This plate closes the top of a robot's pedestal and carries the arm. Take the centre of its upper face as datum.

- Below: a square steel column, 101.6 mm wide with a 4.76 mm wall, centred and welded on. Its lower end is closed.
- Above: the arm's round foot, 190 mm across. It is held by four M8 screws on a 170 mm circle, at 45° to the column's sides, which reach 14 mm below the face. Two 8 mm dowels stand on the same circle at 90° and 270°, pressed 8 mm deep.

The arm tilts the foot with up to 330 N m and twists it about the vertical with as much. The pedestal stands in dusty halls with some splashing. We need 1,500 a year.

The plate has to be welded to the column and hold threads, so it is mild steel, laser cut from 19.05 mm plate. A 196 mm square supports the whole 190 mm foot, and its corners are rounded to 30 mm.

The thickness comes from the screws. They stand 17 mm outside the column's corners, so the plate bends there. Tilting by 330 N m pulls one screw with 330 / 0.17 = 1.9 kN, or 33 N m at the corner. Over a strip about 34 mm wide that is 16 MPa. The thickness also holds the full 14 mm of screw.

Only the outline and the 25 mm centre hole are cut by laser. That hole lets hot air out of the closed column during welding and coating. Welding would pull finished holes out of place, so the four threads and two dowel holes are drilled, tapped and reamed in a jig afterwards. The dowel holes are 0.03 mm under size for a press fit.

CAD program (build123d, mm):

```python
"""Top plate. z = 0 is its underside; the upper face, with the brief's datum, lies at z = 19.05."""

from build123d import *

DOWEL_FIT = 0.03
TOP_PLATE, TOP_THICK, VENT = 196, 19.05, 25
FOOT_CIRCLE = 170
FOOT_DOWEL = 8

with BuildPart() as plate:
    with BuildSketch():
        RectangleRounded(TOP_PLATE, TOP_PLATE, 30)
        Circle(VENT / 2, mode=Mode.SUBTRACT)
        with PolarLocations(FOOT_CIRCLE / 2, 4, start_angle=45):
            Circle(4, mode=Mode.SUBTRACT)
        with PolarLocations(FOOT_CIRCLE / 2, 2, start_angle=90):
            Circle((FOOT_DOWEL - DOWEL_FIT) / 2, mode=Mode.SUBTRACT)
    extrude(amount=TOP_THICK)

result = plate.part
```
